- Closes the long joint between an outdoor deck and the rail behind it.
- Datum: the rail's lower edge, z = 0; y from the rail's inner face toward the deck.
- The rail is 30 mm high and runs 2,860 mm between two corner posts.
- A gutter's upright wall stands at y = 5, up to z = 9.
- The deck plate's edge, also at y = 5, lies from z = 10 to 15, with a 3 mm border strip on top.
- Frame columns end just under the rail, at z = 0.
- A beam passes over the rail at z = 36.
- Two centring bars sweep along the deck with their undersides at z = 20; their ends reach over the gap to y = 3.
- The rail is pushed into place toward the deck, which is fitted earlier.
- Rain, dust, −20 to +55 °C.
- 40 a year.

The gap is 5 mm wide and nearly 3 m long, and neither side is machined, so the seal must forgive errors. I cut it from closed-cell EPDM foam, which does not soak up rain, as a plain strip, 2,860 × 18 × 8 mm, and bond it to the rail. In the 5 mm gap it is squeezed by 3 mm, which takes up bow in the rail and waves in the gutter wall.

It starts at the rail's lower edge, just above the columns, so it runs unbroken from post to post. Any joint at a column would be the first place to leak.

The 18 mm height does two jobs. The lower 9 mm press on the gutter wall and keep water out of the cabinet. The upper part presses on the deck's edge and ends level with the border strip. Whatever seeps down there meets the 1 mm slot above the wall and can run into the gutter. The top stays 18 mm below the passing beam, but only 2 mm below the ends of the centring bars, so the strip must not be bonded any higher than the rail's lower edge sets it.

The model, in CadQuery:

```python
"""Rear deck seal. The origin is the middle of its top edge, on the rail's face: y points up (the brief's z less 18), and z toward the deck (the brief's y)."""

import cadquery as cq

LENGTH = 3000
TOP = 1040
POST = 70
POST_X = (LENGTH - POST) / 2
INNER_X = POST_X - POST / 2
EAVES = TOP - POST  # underside of the top rails
DECK_SEAL_T, DECK_SEAL_TOP = 8, 988

seal = cq.Workplane("XY", origin=(0, EAVES - DECK_SEAL_TOP, 0)).box(
    2 * INNER_X, DECK_SEAL_TOP - EAVES, DECK_SEAL_T, centered=(True, False, False)
)

result = seal
```
